One side of a drone's camera hangs on this arm, which carries the motor that tilts it. Datum: where the gimbal's axes cross; x toward this arm, y to the rear, z up, in mm.
- Crossbar: end face at x 50.5, from y 53 to 60, 24 high, with M3 threads at y 56.5, z ±7. The arm must sit square on it.
- Tilt motor: on the x axis from x 30 to 50, 28 diameter, fixed at x 50. Spigot 10 × 1.5; four M2.5 threads on a 16 circle at 45°. Its inner part turns and needs a guard.
- Camera: its side turns at x 30.
- Three 1.4 leads arrive at the bar's mid-height and go to the motor's centre.
- Loads: 17 N in a landing; 0.08 N m.
- One per aircraft, 100 a year.

Loads are small, so the arm is shaped by what it must house. It is a 7 mm plate, tapering from the motor to the crossbar, with a round cup on its inner side, all milled from one 6061-T6 block so that motor seat and bar seat stay true to each other.

The cup is 33 mm outside and 29 mm inside. It guards the turning motor with 0.5 mm of play and ends 1 mm short of the camera. The motor stands on a 6 mm floor, centred by its spigot in a 10 mm seat.

At the bar, a step 1.5 mm deep forms a shoulder against the bar's front face. This squares the arm, and the two M3 screws only have to clamp.

The leads lie in a groove 6.35 mm wide and 4.5 mm deep on the inner side, which leaves 2.5 mm of metal outside them. The same cut slots the cup's rear wall, 6.35 mm wide from floor to rim. The guard is open there, so the leads must be held down in the groove with silicone, clear of the turning motor. Screw heads are sunk in the outer face.

The part in CadQuery (millimetres):

```python
"""Tilt arm."""

import cadquery as cq

CLEAR = {2.5: 2.9, 3: 3.4, 4: 4.5}             # clearance holes for metric screws, by thread size

WIDE_CORNER_R = 6.5
SMALL_MOTOR = (28, 20, 8, 7)
SMALL_PILOT = (10, 1.5)
BAR_Y, BAR_T, BAR_H = 53, 7, 24
CAMERA = (60, 72, 74)
CAMERA_X = CAMERA[0] / 2
YOKE_X, YOKE_T, YOKE_CUP_R = 49, 7, 16.5
YOKE_BOLTS = [(BAR_Y + BAR_T / 2, z) for z in (7, -7)]
YOKE_REBATE = 1.5              # each arm sits against the bar with a shoulder
GROOVE_W = 6.35
ARM_GROOVE_DEPTH = 4.5


def along_arm(x):
    """The plane across an arm at x, looking outward; its x and y are the arm's y and z."""
    return cq.Workplane("YZ", origin=(x, 0, 0))


HEAD_SEAT = 4.7
SMALL_HEAD_D = 5.2
YOKE_HEAD_D = 6.2
YOKE_CUP_X, YOKE_SEAT = CAMERA_X + 1, 5


def yoke_plate():
    back = BAR_Y + BAR_T + 1
    tail = (
        along_arm(YOKE_X)
        .polyline([(1, -YOKE_CUP_R + 0.1), (back, -BAR_H / 2), (back, BAR_H / 2), (1, YOKE_CUP_R - 0.1)])
        .close()
        .extrude(YOKE_T)
        .edges("|X and >Y")
        .fillet(3)
    )
    plate = along_arm(YOKE_X).circle(YOKE_CUP_R).extrude(YOKE_T).union(tail)
    # the inside corners are filled to a radius
    return (
        plate.faces("<X").wires().toPending()
        .offset2D(2 * WIDE_CORNER_R)
        .offset2D(-2 * WIDE_CORNER_R)
        .extrude(YOKE_T, combine=False)
    )


def yoke_arm():
    """An arm of the yoke with its round boss, on the +x side."""
    boss = along_arm(YOKE_CUP_X).circle(YOKE_CUP_R).extrude(YOKE_X - YOKE_CUP_X)
    rebate = along_arm(YOKE_X).center(BAR_Y + BAR_T, 0).rect(2 * BAR_T, 2 * BAR_H).extrude(YOKE_REBATE)
    return (
        yoke_plate()
        .union(boss)
        .cut(rebate)
        .copyWorkplane(along_arm(YOKE_X + YOKE_T))
        .pushPoints(YOKE_BOLTS)
        .cboreHole(CLEAR[3], YOKE_HEAD_D, YOKE_T - YOKE_SEAT)
    )


TILT_X = CAMERA_X + SMALL_MOTOR[1]
TILT_ROOM = SMALL_MOTOR[0] + 1

motor_room = along_arm(TILT_X).circle(TILT_ROOM / 2).extrude(-TILT_X)
pilot = along_arm(YOKE_X + ARM_GROOVE_DEPTH).circle(SMALL_PILOT[0] / 2).extrude(-YOKE_X)
groove = (
    along_arm(YOKE_X + ARM_GROOVE_DEPTH)
    .center(BAR_Y / 2, 0)
    .slot2D(BAR_Y + GROOVE_W, GROOVE_W)
    .extrude(-YOKE_X)
)

arm = (
    yoke_arm()
    .cut(motor_room)
    .cut(pilot)
    .cut(groove)
    .copyWorkplane(along_arm(YOKE_X + YOKE_T))
    .polarArray(SMALL_MOTOR[2], 45, 360, 4)
    .cboreHole(CLEAR[2.5], SMALL_HEAD_D, YOKE_X + YOKE_T - TILT_X - HEAD_SEAT)
)

result = arm
```
